We need the thumb lever that frees the tool lock in a multi-tool handle.

Take the lever's pin as datum: 2 mm diameter, x to the rear, y outward.
- It sits between walls 11.8 mm apart and may stand 8 mm above the pin.
- It carries a steel lock bar, 2.5 mm thick, at x = 12.3. The bar's neck enters the lever from y = 1 to 3.2 and widens from 6.6 to 8.4 mm.
- Pressing ahead of the pin must raise the bar by at least 2.2 mm.
- A coil spring, 5.8 mm across, stands at x = -8 on a fixed seat at y = -0.8. It is 5.6 mm long as fitted, and pushes with 11 N. That seat may also serve as the end stop.
- An open tool's shoulder reaches y = 1.8 just behind the bar.
- The spring wedges the bar's nose, which tapers by 4 degrees a side, in the open tool's notch.
- Outside the walls are the handle's side plates, 14.2 mm apart, which stand up to 4.2 mm above the pin.

The thumb should need no more than 15 N, with wet or oily hands. Quantity: 400,000 a year.

The lever is injection moulded in 30% glass-filled nylon 6, straight over the lock bar. The bar's widening neck is locked in without a fastener, and nylon doesn't rust.

It reaches 19.7 mm ahead of the pin, so a thumb about 15 mm out overcomes the spring with 11 x 8 / 15 = 6 N. The spring wedges the bar with 11 x 8 / 12.3 = 7.2 N, and drawing it out takes less than that, so under 7.2 x 12.3 / 15 = 6 N more at the thumb: 12 N at most to start. That is for a bar let in gently: snapping in, or hard use of a tool, may wedge it tighter, which is still to be tried. The underside slopes so that it lands on the spring's seat after 12 degrees. By then the bar has risen 12.3 x sin 12° = 2.6 mm. It is free, but the spring is 1.8 mm shorter. At 15 N on the thumb it may push with 15 x 15 / 8 = 28 N, so its rate must stay below (28 - 11) / 1.8 = 9.4 N/mm. But the lever's back under the thumb has then sunk from 6.1 to 6.1 x cos 12° - 15 x sin 12° = 2.8 mm above the pin, over 1 mm below the side plates' edges. They take part of the thumb's force, so the rate should be well under that limit, and whether 15 N frees the bar is still to be tried with thumbs of all sizes. Behind the bar the underside is at y = 2.2, clear of the tool's shoulder.

- **Width:** 11.4 mm, 0.2 mm clear of each wall.
- **Spring pocket:** 6.6 mm square, which guides the coil. Hollows ahead and behind keep the section from being solid.
- **Pin:** two 1.7 mm lugs with 2.2 mm holes, formed by side cores.
- **Grip:** three chevron ribs, 0.35 mm high, on the thumb end.

Outer sides and pockets have 1 degree of draft.

CAD program (FreeCAD, mm):

```python
"""Lock lever.

x and y run as in the brief, but from the handle's front pivot: the pin is at (72.7, 7). z runs along the pin, from the lever's middle.
The liner is the channel between whose walls the lever sits, and its tabs are the spring's seat.
"""

import FreeCAD as App
import Part
from FreeCAD import Vector
from math import cos, hypot, radians, sin, tan

LINER_T = 1.2
WASHER_T = 0.5
OUTER_T, INNER_T = 2, 2.5  # long tools beside the liner, short tools in the middle
BOW_H = 0.8
GAP = 2 * OUTER_T + 2 * INNER_T + 4 * WASHER_T + BOW_H  # between the liner's walls
SPAN = 85  # from the tang pivot to the tool pivot
LOCK_PIN = (72.7, 7)
PIN_D = 2
TABS = (61.2, 68.2)
TAB_Y = 5
PRESS = 12  # degrees that the lever rocks: its pad sinks below the plates before the bar lets go
LEVER_X, LEVER_BACK, LEVER_W, LEVER_Y, LEVER_WALL = (53, 87.8), (13.3, 11.7), GAP - 0.4, 8, 1.7
LEVER_HEEL = 9.2  # its underside behind the bar, over an open tool's shoulder
HUB_R, HUB_HOLE = 2.2, PIN_D + 0.2
CHEVRONS, CHEVRON_X, CHEVRON_PITCH = 3, 57, 5
BAR_T, BAR_TOP = 2.5, 10.2
LOCK_SPRING_X = sum(TABS) / 2
LOCK_SPRING_D = 5.8
LOCK_SPRING_TOP = 11.8
DRAFT = 1  # degrees


def rounded_outline(start, end, width, start_r, end_r, y):
    """A rectangle across the lever at height y, with its own corner radius at either end."""
    side = width / 2
    corners = (
        (end - end_r, end_r - side, end_r),
        (end - end_r, side - end_r, end_r),
        (start + start_r, side - start_r, start_r),
        (start + start_r, start_r - side, start_r),
    )
    arcs = []
    for k, (x, z, r) in enumerate(corners):
        angles = [radians(90 * k + a) for a in (-90, -45, 0)]
        arcs.append([Vector(x + r * cos(a), y, z + r * sin(a)) for a in angles])
    edges = []
    for arc, following in zip(arcs, arcs[1:] + arcs[:1]):
        edges.append(Part.Arc(*arc).toShape())
        edges.append(Part.LineSegment(arc[2], following[0]).toShape())
    return Part.Wire(edges)


def drafted_block(start, end, width, start_r, end_r, height):
    """A rounded block that stands on LEVER_Y and narrows upwards."""
    inset = height * tan(radians(DRAFT))
    bottom = rounded_outline(start, end, width, start_r, end_r, LEVER_Y)
    top = rounded_outline(start + inset, end - inset, width - 2 * inset, start_r - inset, end_r - inset, LEVER_Y + height)
    return Part.makeLoft([bottom, top], True, True)


def fillet_top(shape, radius):
    """Round all edges of the highest face."""
    top = max(shape.Faces, key=lambda face: face.CenterOfMass.y)
    return shape.makeFillet(radius, top.Edges)


def bar_dovetail():
    """The bar's dovetail keys it into the lever."""
    x = SPAN - BAR_T / 2
    profile = Part.makePolygon([Vector(x, y, z) for y, z in (
        (LEVER_Y, -3.3), (BAR_TOP, -4.2), (BAR_TOP, 4.2), (LEVER_Y, 3.3), (LEVER_Y, -3.3))])
    dovetail = Part.Face(profile).extrude(Vector(BAR_T, 0, 0))
    edges = [e for e in dovetail.Edges if e.BoundBox.YMin > BAR_TOP - 0.01 and e.BoundBox.ZLength < 0.01]
    return dovetail.makeFillet(0.5, edges)


def lever_underside():
    """The lever's lower edge from front to rear; its slope lands on the liner's tabs when it is pressed."""
    slope, level = tan(radians(PRESS)), LOCK_PIN[1] - (LOCK_PIN[1] - TAB_Y - LINER_T) / cos(radians(PRESS))
    return [(LEVER_X[0], level + (LOCK_PIN[0] - LEVER_X[0]) * slope), (LOCK_PIN[0] - (LEVER_Y - level) / slope, LEVER_Y),
            (SPAN - 2, LEVER_Y), (SPAN + 1, LEVER_HEEL), (LEVER_X[1], LEVER_HEEL)]


def lever_pockets():
    """A pocket that guides the spring, with a rib and a hollow before and behind it."""
    seat, inside = LOCK_SPRING_D + 0.8, LEVER_W - 2 * LEVER_WALL
    rib = seat / 2 + 1
    pockets = []
    for start, end, width, corner, top in ((LEVER_X[0] + 2, LOCK_SPRING_X - rib, inside, 1.5, 11.3), (LOCK_SPRING_X + rib, SPAN - 2.8, inside, 1.5, 10.2),
                                           (LOCK_SPRING_X - seat / 2, LOCK_SPRING_X + seat / 2, seat, 2, LOCK_SPRING_TOP)):
        pocket = drafted_block(start, end, width, corner, corner, top - LEVER_Y)
        pockets.append(fillet_top(pocket, 0.3))
    return pockets


def chevron_corners(inset):
    """A chevron's corners, with every side drawn in by the inset."""
    tip, end = inset * hypot(3, 3.4) / 3.4, 3.4 - inset
    reach = end * 3 / 3.4
    return [(tip, 0), (tip + reach, -end), (2.2 - tip + reach, -end),
            (2.2 - tip, 0), (2.2 - tip + reach, end), (tip + reach, end)]


(front, rear), (high, low) = LEVER_X, LEVER_BACK
back = App.Placement(
    Vector(front, high, 0),
    App.Rotation(Vector(rear - front, low - high, 0), Vector(0, 0, -1), Vector(high - low, rear - front, 0), "XZY"),
)

lever = drafted_block(front, rear, LEVER_W, 4, 2.4, 6)
above = Part.makeBox(3 * rear, 3 * LEVER_W, 10, Vector(-1.5 * rear, -1.5 * LEVER_W, 0))
above.Placement = back
lever = fillet_top(lever.cut(above), 2)

for k in range(CHEVRONS):
    x = CHEVRON_X - front + k * CHEVRON_PITCH
    sections = []
    for height in (0, 0.35):
        points = [back.multVec(Vector(x + u, v, height)) for u, v in chevron_corners(height * tan(radians(25)))]
        sections.append(Part.makePolygon(points + points[:1]))
    lever = lever.fuse(Part.makeLoft(sections, True, True))

points = [Vector(x, y, -LEVER_W) for x, y in [(front, 0), (rear, 0), *lever_underside()[::-1]]]
below = Part.Face(Part.makePolygon(points + points[:1])).extrude(Vector(0, 0, 2 * LEVER_W))
lever = lever.cut(below)

pin_x, pin_y = LOCK_PIN
for z in (-LEVER_W / 2, LEVER_W / 2 - LEVER_WALL):  # lugs for the pin
    top_left, left = Vector(pin_x - HUB_R, LEVER_Y, z), Vector(pin_x - HUB_R, pin_y, z)
    top_right, right = Vector(pin_x + HUB_R, LEVER_Y, z), Vector(pin_x + HUB_R, pin_y, z)
    profile = Part.Wire([
        Part.LineSegment(top_left, left).toShape(),
        Part.Arc(left, Vector(pin_x, pin_y - HUB_R, z), right).toShape(),
        Part.LineSegment(right, top_right).toShape(),
        Part.LineSegment(top_right, top_left).toShape(),
    ])
    lever = lever.fuse(Part.Face(profile).extrude(Vector(0, 0, LEVER_WALL)))

for pocket in lever_pockets():
    lever = lever.cut(pocket)
lever = lever.cut(bar_dovetail())
lever = lever.cut(Part.makeCylinder(HUB_HOLE / 2, 2 * LEVER_W, Vector(pin_x, pin_y, -LEVER_W)))

result = lever.removeSplitter()
Part.show(result)
```
